Each end of a model helicopter's tail boom needs a fitting that holds the drive shaft's bearing on the boom's axis. The boom is an aluminium tube 20 mm outside with a wall of only 0.3 mm, and the bearing is 4 x 9 x 4 mm, flush with the fitting's outer face.

That face stands 3 mm out from the boom's end. At the front it is pushed against a stop to set the bevel gears, and lies in a cradle bored 19.9 mm. Behind the bearing the shaft grows to 5 mm, and an 8 mm coupling turns from 7.45 mm behind the face. Gear teeth push on the shaft with about 45 N, 8 mm in front of the bearing's middle. The rate is 600 a year, two in each machine.

The risk here is the boom's 0.3 mm wall, which a hard metal plug could split or dent. Acetal gives a little, is light, and turns cleanly from bar.

A spigot 6 mm long and 19.49 mm across presses into the 19.4 mm bore with 0.09 mm of interference. Its inner part is hollowed to leave a skirt 2 mm thick, which yields as it goes in and also makes room for the coupling. The 3 mm flange sets the distance from boom to stop, and at 19.8 mm it slips into the cradle.

The bearing seat is bored 8.94 mm and 4 mm deep, so the bearing is held by its press fit without glue. Behind it a 7 mm hole leaves a shoulder for the outer ring and clears the 5 mm shaft.

CAD program (build123d, mm):

```python
"""Boom plug. Carries the drive shaft's bearing in each end of the boom"""

from build123d import *

Z = Vector(0, 0, 1)
ON_BASE = (Align.CENTER, Align.CENTER, Align.MIN)
SHAFT_BEARING = (4, 9, 4)
PRESS = 0.03
LEAD_IN = 0.3
BOOM_D = 20
BOOM_WALL = 0.3
PLUG_FLANGE = 3
PLUG_SPIGOT = 6
PLUG_D = BOOM_D - 0.2


def outline(corners, plane=Plane.XY):
    """A closed sketch through corners (u, v), or (u, v, radius) where they are rounded."""
    with BuildSketch(plane) as sketch:
        Polygon(*[corner[:2] for corner in corners], align=None)
        for corner in corners:
            if len(corner) > 2:
                fillet(sketch.vertices().sort_by_distance(corner[:2])[0], corner[2])
    return sketch.sketch


def section(*corners):
    """The half section (radius, z) of a round piece."""
    return outline(corners, Plane.XZ)


def cut_seat(at, along, d, depth):
    """Cuts a seat with its lead-in into the part that is being built."""
    with Locations(Plane(at, z_dir=along)):
        Cylinder(d / 2, depth, align=ON_BASE, mode=Mode.SUBTRACT)
        Cone(d / 2 + LEAD_IN, d / 2, LEAD_IN, align=ON_BASE, mode=Mode.SUBTRACT)


outside, width = SHAFT_BEARING[1:]
spigot, end = BOOM_D / 2 - BOOM_WALL + 0.045, PLUG_FLANGE + PLUG_SPIGOT
with BuildPart() as plug:
    revolve(section((PLUG_D / 2, 0), (PLUG_D / 2, PLUG_FLANGE), (spigot, PLUG_FLANGE), (spigot, end - 0.5), (spigot - 0.5, end), (spigot - 2, end),
                    (spigot - 2, width + 1.5), (3.5, width + 1.5), (3.5, 0)), Axis.Z)
    cut_seat((0, 0, 0), Z, outside - 2 * PRESS, width)

result = plug.part
```
